On the outside of a robot's left knee, six M5 screws on Ø90, their heads sunk flush, and the loose cores of a bus, two of 1.4 mm for power and two for signals, lie open on a flat frame plate. They need a cover that comes off for service. From the knee axis, the plate is round with a radius of 52 mm, with a Ø76 opening in which the drive's end cover lies 2 mm deep, and the cores run from the axis to a Ø7 hole 54 mm up the thigh, about 2.5 mm above the plate. A front cover stands in the way: with the thigh leaning back 8.5°, its rear edge is upright, 27 mm ahead of the axis, from 4 to 53 mm above it, then slopes to 55 ahead and 10 below. Its two Ø9 posts stand on the plate at a radius of 45 mm, 16° and 44° above a line square to the thigh. Higher up, the thigh shell ends in a level edge 59.8 mm above the axis, and its wall stands in line with the cover. No load; 20 a year.

I make a flat disc of sintered PA12, painted black, and hold it with adhesive tape so that it peels off the screws.

Its radius is 51 mm, just inside the plate's edge, and it hides five of the screws; the sixth lies under the front cover. A tongue reaches 60 mm up the thigh to cover the hole of the cores. Its end has a radius of 5.8 mm, which leaves a gap of 0.6 mm under the thigh shell, and a 1.6 mm wall round the hollow. With 6.2 mm the gap would be only 0.2 mm, and sintered parts can be 0.3 mm out before paint, so the two might touch.

The disc is 5.4 mm thick. From behind I hollow it 4.1 mm deep, with a Ø44 pocket at the axis that narrows towards the hole. The cores lie free in it under a 1.3 mm roof, and the rest of the back stays flat for the tape, which grips on the 13 mm wide ring outside the plate's opening.

The front cover takes a piece out of the circle. I cut along its edge and round its posts with 0.6 mm of gap, so either cover can be removed without the other.

The model, in FreeCAD:

```python
"""Left outer knee disc."""

import math
import FreeCAD as App
import Part
from FreeCAD import Vector

X, Y, Z = Vector(1, 0, 0), Vector(0, 1, 0), Vector(0, 0, 1)


def circle_of(diameter, angles):
    return [(diameter / 2 * math.cos(math.radians(a)), diameter / 2 * math.sin(math.radians(a))) for a in angles]


LARGE_LENGTH, LARGE_PCD = 84, 90  # waist, hips and knees
HIP_X = 72
HIP_Y, HIP_Z = -5, 870
THIGH, THIGH_LEAN = 378, 8.5
KNEE_X = 84  # output face of the knee module, on the inner side
PITCH_PLATE_T = 12
PITCH_PLATE_X = -14
PLATE_T = 8
LARGE_RING = 52
KNEE_FIX = (136, 164)
KNEE_WAY = 54
HIP_OUT_X = HIP_X + PITCH_PLATE_X + PITCH_PLATE_T / 2 + LARGE_LENGTH
THIGH_T = KNEE_X + LARGE_LENGTH + PLATE_T - HIP_OUT_X

THIGH_PLACE = App.Placement(Vector(HIP_OUT_X, HIP_Y, HIP_Z), App.Rotation(Y, Z, X, "ZXY") * App.Rotation(Z, -THIGH_LEAN))


def belt(circles):
    """The face inside a belt laid anticlockwise round circles (x, y, r)."""
    turns = []
    for (x0, y0, r0), (x1, y1, r1) in zip(circles, circles[1:] + circles[:1]):
        turns.append(math.atan2(y1 - y0, x1 - x0) - math.acos((r0 - r1) / math.hypot(x1 - x0, y1 - y0)))
    arcs = []
    for (x, y, r), start, end in zip(circles, turns[-1:] + turns[:-1], turns):
        middle = start + (end - start) % (2 * math.pi) / 2
        arcs.append([Vector(x + r * math.cos(a), y + r * math.sin(a), 0) for a in (start, middle, end)])
    edges = []
    for arc, following in zip(arcs, arcs[1:] + arcs[:1]):
        edges.append(Part.Arc(*arc).toShape())
        edges.append(Part.LineSegment(arc[2], following[0]).toShape())
    return Part.Face(Part.Wire(edges))


SEAM = 0.3  # half the gap between two shells
FAR = 400
POST_D = 9


def from_side(points, x0=-FAR, x1=FAR):
    """The prism along x through an outline of (y, z)."""
    corners = [Vector(x0, y, z) for y, z in points]
    return Part.Face(Part.makePolygon(corners + corners[:1])).extrude(X * (x1 - x0))


def widened(outline, by):
    """An outline, pushed out all round."""
    spots = [Vector(u, v, 0) for u, v in outline]
    ways = [(b - a).normalize() for a, b in zip(spots, spots[1:] + spots[:1])]
    by *= math.copysign(1, sum(a.cross(b).z for a, b in zip(spots, spots[1:] + spots[:1])))
    moved = [p + (a + b).cross(Z) * (by / (1 + a.dot(b))) for p, a, b in zip(spots, ways[-1:] + ways, ways)]
    return [(p.x, p.y) for p in moved]


KNEE_PLATE = [(-FAR, 448), (-118, 448), (-116, 486), (-88, 500), (-88, 549), (-FAR, 549)]
KNEE_SPOTS = circle_of(LARGE_PCD, KNEE_FIX)


def knee_disc(radius, t):
    """Covers the side of a knee, and the cores that run from the hollow shaft to their hole at +y."""
    disc = belt([(0, 0, radius), (0, KNEE_WAY, 5.8)]).extrude(Z * t)  # the tongue's end stays clear of the thigh shell
    return disc.cut(belt([(0, 0, 22), (0, KNEE_WAY, 4.2)]).extrude(Z * (t - 1.3)))


OUTER_DISC = THIGH_PLACE * App.Placement(Vector(0, -THIGH, THIGH_T), App.Rotation())


def make_left_outer_knee_disc():
    disc = knee_disc(LARGE_RING - 1, 5.4)
    plate = from_side(widened(KNEE_PLATE, 2 * SEAM)).transformed(OUTER_DISC.inverse().toMatrix())
    pegs = [Part.makeCylinder((POST_D + 4 * SEAM) / 2, FAR / 2, Vector(x, y, -1)) for x, y in KNEE_SPOTS]
    for tool in [plate] + pegs:
        disc = disc.cut(tool)
    return disc.removeSplitter()


result = make_left_outer_knee_disc()
Part.show(result)
```
